- Left side cover of a plasma generator's cabinet and its main air intake.
- Datum: middle of its outer face, seen from outside, with the cabinet's front to the right; in mm.
- Frame behind: opening 320 x 122; M3 nuts at (±166,±67), (±166,0), (0,±67), with some scatter from welding.
- Air: at most 16 L/s. Of this, 7 L/s goes to a fan through a foam duct, 92 x 107 inside, centred on (70,-11).
- Dust screen on its back: air window 232 x 84 about the datum. Four M3 studs at (±123,±45) hold it, and an M4 earth stud stands at (-146,-17); all are welded on and must not show outside.
- No finger may pass the vents; live parts lie behind.
- Load: about 0.1 kg of screen parts at 5 g, 5 N.
- Rooms of -10 to 50 °C; 400 a year.

Air area and finger safety pull against each other, so the vents are many and small: 254 holes of 5 mm. Together they open 50 cm². Even if all 16 L/s came in here, the air would pass at 0.016 / 0.005 = 3.2 m/s.

The holes lie in two round fields centred 75 mm either side of the middle. One lies before the fan's duct, the other before the rest of the cabinet. Each has six rings at 6.5 mm steps round a centre hole, which leaves at least 1.5 mm of metal between holes, as much as the sheet is thick. A field is 83 mm high and so fits the screen's 84 mm window. Sideways the fields reach 116.5 mm from the middle and the window only 116 mm, so its edge hides 0.5 mm of one hole at each end, which costs next to no air.

The panel is a flat 342 x 144 mm, lapping the opening by 11 mm. Its eight 4 mm holes give M3 screws play over the welded frame's nuts.

Laser-cut DC01 steel, 1.5 mm thick, suits the welded studs, which need no holes. Powder coating comes after them, with all their threads masked, and the earth stud's seat too: the panel's earth needs bare metal there.

CAD program (build123d, mm):

```python
"""Intake panel, seen from outside. The origin is the middle of its back; the outer face, with the brief's datum, lies at z = 1.5."""

from build123d import *

SHEET = 1.5
WIDE_CLEAR = {3: 4, 4: 5.3}  # over the nuts of the welded frame
PANEL_H = 144
SIDE_PANEL_W = 342
PANEL_R = 4
PANEL_SCREW_IN = 5
VENT_Y = 75
INTAKE_D, INTAKE_STEP, INTAKE_RINGS = 5, 6.5, 6  # the two vent fields: hole diameter, step from ring to ring, rings round the centre hole


def pair(across, middle=(0, 0)):
    return [(middle[0] + i * across / 2, middle[1]) for i in (-1, 1)]


def panel_screws(width):
    return [(i * (width / 2 - PANEL_SCREW_IN), j * (PANEL_H / 2 - PANEL_SCREW_IN)) for j in (-1, 0, 1) for i in (-1, 0, 1) if i or j]


def panel_blank(width):
    with BuildSketch() as blank:
        RectangleRounded(width, PANEL_H, PANEL_R)
        with Locations(*panel_screws(width)):
            Circle(WIDE_CLEAR[3] / 2, mode=Mode.SUBTRACT)
    return blank.sketch


d = INTAKE_D
step = INTAKE_STEP
rings = INTAKE_RINGS

with BuildPart() as panel:
    extrude(panel_blank(SIDE_PANEL_W), SHEET)
    with BuildSketch():
        with Locations(*pair(2 * VENT_Y)):
            Circle(d / 2)
            for k in range(1, rings + 1):
                with PolarLocations(k * step, 6 * k, start_angle=90):
                    Circle(d / 2)
    extrude(amount=SHEET, mode=Mode.SUBTRACT)

result = panel.part
```
